After each click of a reel's bite alarm, a spring must bring the pawl back to its middle position, whichever way it was flicked.

Distances run from the centre of a fixed post, along the line to the pawl.
- Post: 4.9 mm in diameter. A washer and a spacer clamp whatever lies round it, with 0.7 mm between them.
- Two ribs of the plate stand 5.6 to 7.0 mm either side of that line, with their front faces at 0.75 mm.
- Pawl: 6.6 mm wide with parallel flanks. Its pivot is at 15.8 mm when off and 19.8 mm when on; the flanks run from 8.5 mm behind the pivot to about 1 mm ahead of it.
- The pawl swings up to 35 degrees each way, many thousands of times.
- Room: 20 mm either side of the line.
- Damp, salty air.
- 40,000 a year.

Fatigue rules here, as every tooth bends the spring. Straight arms from post to pawl would be only about 15 mm long and stiff. I lead each arm sideways from the post, round a wide elbow and back to the pawl, which gives much more wire to flex within 19.4 mm either side.

It is one symmetrical hairpin of 0.7 mm stainless spring wire, bent flat. The elbows have a radius of 3 mm, as a tight bend would gather the stress; I estimate about 900 MPa, to be tested by cycling. The loop is 5 mm inside, to fit the post, and the arms run 0.1 mm in front of the ribs, which keep the spring from turning.

Each arm touches the pawl at a kink 14.9 mm from the post's centre. The kinks stand 6.6 mm apart, as wide as the pawl, so any swing spreads the arms. With the alarm on, they press 5 mm behind the pivot, where they centre it well. The ends flare outward to let the pawl in.

The part in OpenSCAD (millimetres):

```openscad
// Click spring.

$fn = 96;

POST_D = 5;
BUTTON_X = -18.7;
CLICK_PAWL_W = 6.6;
CLICK_WIRE = 0.7;
CLICK_POST = [-34.5, 0];
CLICK_ELBOW = 28;
CLICK_ELBOW_R = 3;
CLICK_BEND = 1.1;

function unit(v) = v / norm(v);
function heading(v) = atan2(v.y, v.x);

// Stations [x, y, heading] along an arc; a positive turn goes to the left.
function arc(centre, radius, start, turn) =
    let (steps = ceil($fn * abs(turn) / 360))
    [for (i = [0:steps])
        let (h = start + turn * i / steps,
             p = centre + sign(turn) * radius * [sin(h), -cos(h)])
        [p.x, p.y, h]];

// The arc that rounds a corner.
function bend(before, corner, after, radius) =
    let (u = unit(before - corner),
         v = unit(after - corner),
         half = acos(u * v) / 2,
         centre = corner + unit(u + v) * radius / sin(half))
    arc(centre, radius, heading(-u), sign(cross(-u, v)) * (180 - 2 * half));

// A wire that runs from its tip through the corners, round the post, and out again on the other side.
function hairpin(diameter, radius, corners) =
    let (loop = (POST_D + diameter) / 2,
         points = concat(corners, [[0, loop]]),
         tip = [corners[0].x, corners[0].y, heading(corners[1] - corners[0])],
         side = [
             tip,
             for (i = [0:len(radius) - 1])
                 each bend(points[i], points[i + 1], points[i + 2], radius[i])
         ])
    concat(
        side,
        arc([0, 0], loop, 180, 180),
        [for (i = [len(side) - 1:-1:0]) [side[i][0], -side[i][1], 180 - side[i][2]]]
    );

function click_spring_path() =
    let (kink = BUTTON_X - 1 - CLICK_POST.x,
         y = CLICK_PAWL_W / 2 - 0.65)
    hairpin(
        CLICK_WIRE,
        [CLICK_BEND, CLICK_ELBOW_R, CLICK_BEND],
        [[kink + 1.9, y + 2.7], [kink, y], [1.2, CLICK_ELBOW], [1.2, (POST_D + CLICK_WIRE) / 2]]
    );

// A round wire along a flat path of stations.
module wire(path, diameter) {
    n = $fn;
    last = len(path) - 1;
    points = [
        for (s = path, k = [0:n - 1])
            let (a = 360 * k / n,
                 out = diameter / 2 * cos(a))
            [s[0] - out * sin(s[2]), s[1] + out * cos(s[2]), diameter / 2 * sin(a)]
    ];
    faces = [
        [for (k = [0:n - 1]) k],
        for (i = [0:last - 1], k = [0:n - 1])
            let (next = (k + 1) % n)
            [i * n + k, (i + 1) * n + k, (i + 1) * n + next, i * n + next],
        [for (k = [n - 1:-1:0]) last * n + k]
    ];
    polyhedron(points = points, faces = faces, convexity = 10);
}

wire(click_spring_path(), CLICK_WIRE);
```
